The feet of our robot track flex too much. Each is a flat steel plate, 19 mm thick and 220 wide, welded under a beam and standing out 174 mm from the beam's upright face. A levelling screw and an anchor sit 134 mm out from that face, 60 mm to one side of the plate's centre line and 65 mm to the other. Up to 7 kN can push up there, which would bend the bare plate by about 0.2 mm.

Design a brace that stands on the plate's centre line and ties it to the beam. The beam is 152 mm high, its lower corner has a radius of 12.7 mm, and the plate's weld runs along that corner. Spanners must still reach the M20 and M16 nuts from above. The number is 3,200 a year.

The plate is strong enough; it lacks depth. An upright triangular web gives depth for little steel, so I laser-cut one from 9.53 mm S235, tumble it to break its edges and weld it to plate and beam.

It rises 78 mm, about half the beam's height. Even if the web took everything, 7 kN at 134 mm is 0.94 kN m. Over the 65 mm that touch the beam, that gives 0.94 x 10⁶ / (9.53 x 65.3² / 6) = 139 MPa.

The inner corner is cut off by 12.7 mm, so the web clears the weld along the beam. The web reaches 162 mm out and stops 12 mm short of the plate's end, which leaves room to weld round it. The outer tip keeps 10 mm of height, because a sharp point would burn away. Being thin and upright, it leaves both nuts free.

CAD program (build123d, mm):

```python
"""Gusset, drawn lying flat: x runs out from the beam's upright face, y up from the foot's plate, and z through the thickness.

BEAM_X and FOOT_X are measured from the middle of the track."""

import math
from build123d import *

CENTRE = [(0, 0)]


def outline(points):
    """A sketch through corners (x, y), or (x, y, radius) where they are rounded."""
    spots = [Vector(*p[:2]) for p in points]
    turns = []
    for k, p in enumerate(points):
        here, radius = spots[k], p[2] if len(p) > 2 else 0
        back, ahead = (spots[k - 1] - here).normalized(), (spots[(k + 1) % len(spots)] - here).normalized()
        if radius:
            half = math.radians(back.get_angle(ahead)) / 2
            leg, sag = radius / math.tan(half), radius / math.sin(half) - radius
            turns.append((here + back * leg, here + (back + ahead).normalized() * sag, here + ahead * leg))
        else:
            turns.append((here,))
    edges = []
    for turn, following in zip(turns, turns[1:] + turns[:1]):
        if len(turn) == 3:
            edges.append(Edge.make_three_point_arc(*turn))
        if (following[0] - turn[-1]).length > 1e-6:
            edges.append(Edge.make_line(turn[-1], following[0]))
    return Face(Wire(edges))


def pad(sketch, start, end, plane=Plane.XY, mode=Mode.ADD, at=CENTRE):
    """Extrudes a sketch from start to end above a plane, at each of the places."""
    extrude([plane * Pos(*p, start) * sketch for p in at], amount=end - start, dir=plane.z_dir, mode=mode)


def machine(features):
    for feature in features:
        feature.cut()


def make_plate(sketch, thickness, cuts=()):
    """A flat piece, with what is drilled and milled into it."""
    with BuildPart() as plate:
        pad(sketch, 0, thickness)
        machine(cuts)
    return plate.part


BEAM_X = 155
BEAM_W = 101.6
BEAM_R = 12.7
BED_OUTSIDE = BEAM_X + BEAM_W / 2
FOOT_X = (125, 380)
GUSSET_T, GUSSET_H = 9.53, 78

reach = FOOT_X[1] - BED_OUTSIDE - 12

result = make_plate(outline([(0, BEAM_R), (BEAM_R, 0), (reach, 0), (reach, 10), (20, GUSSET_H), (0, GUSSET_H)]), GUSSET_T)
```
